At each end of a servo rotor sits a ring that gives the balancing machine metal to remove. It also stops the magnets endways. That's two per motor, 12,000 a year.

The shaft is 14.03 mm where the ring sits, and there are 3 mm of length for it. One face lies on the rotor's steel pack. Four pips stand out of that pack by 0.25 mm, each 1.5 mm across, at 10 mm radius. The magnets' ends lie in nearly the same plane, from radius 12.75 outwards to 15.75. The ring must not short the magnets' field.

Live winding surrounds the ring from radius 18.4, and 3 mm of air has to remain. The rotor turns at 6000 rpm, and the ring must stay put on the shaft without a key.

Steel would lead the magnets' field round their ends, so the ring is brass. C360 is also heavy, which makes each cut count in balancing, and it turns freely from bar.

The air gap limits the diameter: 18.4 - 3 = 15.4 mm of radius. I take 29.5 mm across, which leaves 3.65 mm to the winding and still covers the inner 2 mm of each magnet's end.

The bore is 14.00 mm, so the ring presses onto the shaft with 0.03 mm. A recess 23 mm across and 0.4 mm deep clears the pips, so the rim outside it lies flat on the pack and the magnets. All 3 mm of length is used. Both mouths of the bore are chamfered to start the press square.

The part in build123d (millimetres):

```python
"""Balance ring. Its recess clears the pegs of the pack's last sheet."""

from build123d import *

EDGE_BREAK = 0.3
CORE_SEAT_D = 14
LOCK_RELIEF = (1.9, 0.4)
BALANCE_D, BALANCE_T, BALANCE_RECESS_D = 29.5, 3, 23


def half_section(points):
    """The half section of a round piece about z, from (radius, z) corners."""
    with BuildSketch(Plane.XZ) as section:
        with BuildLine():
            Polyline(points, close=True)
        make_face()
    return section.sketch


BALANCE_FLOOR = BALANCE_T - LOCK_RELIEF[1]
BALANCE_RIM = [(BALANCE_D / 2 - EDGE_BREAK, BALANCE_T), (BALANCE_D / 2, BALANCE_T - EDGE_BREAK), (BALANCE_D / 2, 0)]
BALANCE_BORE = [(BALANCE_RECESS_D / 2, BALANCE_T), (BALANCE_RECESS_D / 2, BALANCE_FLOOR), (CORE_SEAT_D / 2 + EDGE_BREAK, BALANCE_FLOOR),
                (CORE_SEAT_D / 2, BALANCE_FLOOR - EDGE_BREAK), (CORE_SEAT_D / 2, EDGE_BREAK), (CORE_SEAT_D / 2 + EDGE_BREAK, 0)]

with BuildPart() as ring:
    revolve(half_section(BALANCE_RIM + BALANCE_BORE[::-1]), Axis.Z)

result = ring.part
```
